This is the frame of a pen-shaped dental syringe. Measure x backwards from the collar's front edge and z up from the axis.

- Collar: 11.5 mm bore over x = 14.4 to 19.5; it pulls forward with 290 N.
- Plunger: 4.95 mm, on the axis. Its 6 mm head draws back to x = 18.9.
- Tail: M8 x 0.75, 9.2 mm long, against the rear face at x = 63.5.
- Pushing pawl: 4.2 mm wide, from above, reaching forward to x = 19.
- Holding pawl: 4 mm wide, on a 1.52 mm pin at x = 47.3, z = 3.6, taking 290 N. Its stem must stop at x = 54.3.
- Lever: cheeks 12.8 mm apart, on two M2.5 screws with 3 mm shoulders at x = 41.3, z = 0.
- Guide screw: M2.5, 3.5 mm head, from below at x = 31.
- All three screws seat 5.4 mm from the axis.

Steam at 134 °C; 3,000 a year.

Nearly everything here is a hole or slot about one axis, so I turn it from 303 bar, which cuts cleanly and bears steam. At 12.5 mm it clears the lever's cheeks by 0.15 mm a side.

The 5 mm bore gives the plunger 0.05 mm of play, and a 6.5 mm recess takes its head. One slot, 4.4 mm wide, guides both pawls. It is narrower than the bore, so the rod cannot lift out. Its front end at x = 17.4 is round, and still clears the pawl's corners; its rear end is the stem's stop.

The collar's seat is 11.53 mm, a 0.03 mm press, with a shoulder that sets its place. The press alone carries the pull, but repeated steam can loosen it, so the seat is knurled too.

The pin's hole is drilled through both walls in one pass. Counterbores give the screws flat seats on the round, and those at the pivots also pilot the 3 mm shoulders.

The model, in CadQuery:

```python
"""Body."""

from math import radians, tan
import cadquery as cq

BARREL_R = 6.25
PRESS = 0.03
POINT = tan(radians(20))  # depth of a 140 degree drill point, per radius
COLLAR_L = 19.5
COLLAR_BORE = 11.5
BODY_X = 14.4
BODY_END, SLOT_W, SLOT_REAR = 63.5, 4.4, 54.3  # the slot's rear end stops the holding pawl's stem
SLOT_FRONT, BORE_D, RECESS_D, RECESS_X = 17.4, 5, 6.5, 19.1
SEAT_R = (COLLAR_BORE + PRESS) / 2  # pressed into the collar
END_ROUND = 1.1
TAIL_THREAD = 8
TAIL_PITCH = 0.75
TAIL_TAPPED = 10.4
TAIL_DRILLED = 11.7
TAIL_DRILL_R = (TAIL_THREAD - TAIL_PITCH) / 2
PIVOT_X = 41.3
SCREW_D = 2.5
SCREW_SEAT = 5.4
SCREW_HEAD = 3.5
PIVOT_D = 3  # the ground shoulder is piloted in the body and carries the lever
GUIDE_X = 31
GUIDE_SINK = SCREW_HEAD + 0.2
HOLD_X = 47.3
HOLD_Z = 3.6
HOLD_PIN_D = 1.5

# The turned body, with its recess, bore and tapped tail
body = (
    cq.Workplane("XY")
    .moveTo(BODY_X, RECESS_D / 2)
    .lineTo(BODY_X, SEAT_R - 0.15)
    .lineTo(BODY_X + 0.4, SEAT_R)
    .lineTo(COLLAR_L, SEAT_R)
    .lineTo(COLLAR_L, BARREL_R)
    .lineTo(BODY_END - END_ROUND, BARREL_R)
    .tangentArcPoint((END_ROUND, -END_ROUND), relative=True)
    .lineTo(BODY_END, TAIL_THREAD / 2)
    .lineTo(BODY_END - TAIL_TAPPED, TAIL_THREAD / 2)
    .lineTo(BODY_END - TAIL_TAPPED, TAIL_DRILL_R)
    .lineTo(BODY_END - TAIL_DRILLED, TAIL_DRILL_R)
    .lineTo(BODY_END - TAIL_DRILLED - (TAIL_DRILL_R - BORE_D / 2) * POINT, BORE_D / 2)
    .lineTo(RECESS_X, BORE_D / 2)
    .lineTo(RECESS_X, RECESS_D / 2)
    .close()
    .revolve(360, (0, 0, 0), (1, 0, 0))
)

# The pawls' slot, open to the top
slot = (
    cq.Workplane("XY", origin=((SLOT_FRONT + SLOT_REAR) / 2, 0, 0))
    .slot2D(SLOT_REAR - SLOT_FRONT, SLOT_W)
    .extrude(BARREL_R)
)

# The hold pin's cross hole
hold = (
    cq.Workplane("XZ", origin=(HOLD_X, 0, HOLD_Z))
    .circle(HOLD_PIN_D / 2)
    .extrude(BARREL_R, both=True)
)
body = body.cut(slot).cut(hold)

# The pivot screws, one from each flank, and the guide screw from below
for plane, origin, sink in (
    ("XZ", (PIVOT_X, -BARREL_R, 0), PIVOT_D),
    ("ZX", (PIVOT_X, BARREL_R, 0), PIVOT_D),
    ("YX", (GUIDE_X, 0, -BARREL_R), GUIDE_SINK),
):
    body = body.copyWorkplane(cq.Workplane(plane, origin=origin)).cboreHole(
        SCREW_D, sink, BARREL_R - SCREW_SEAT, BARREL_R
    )

result = body
```
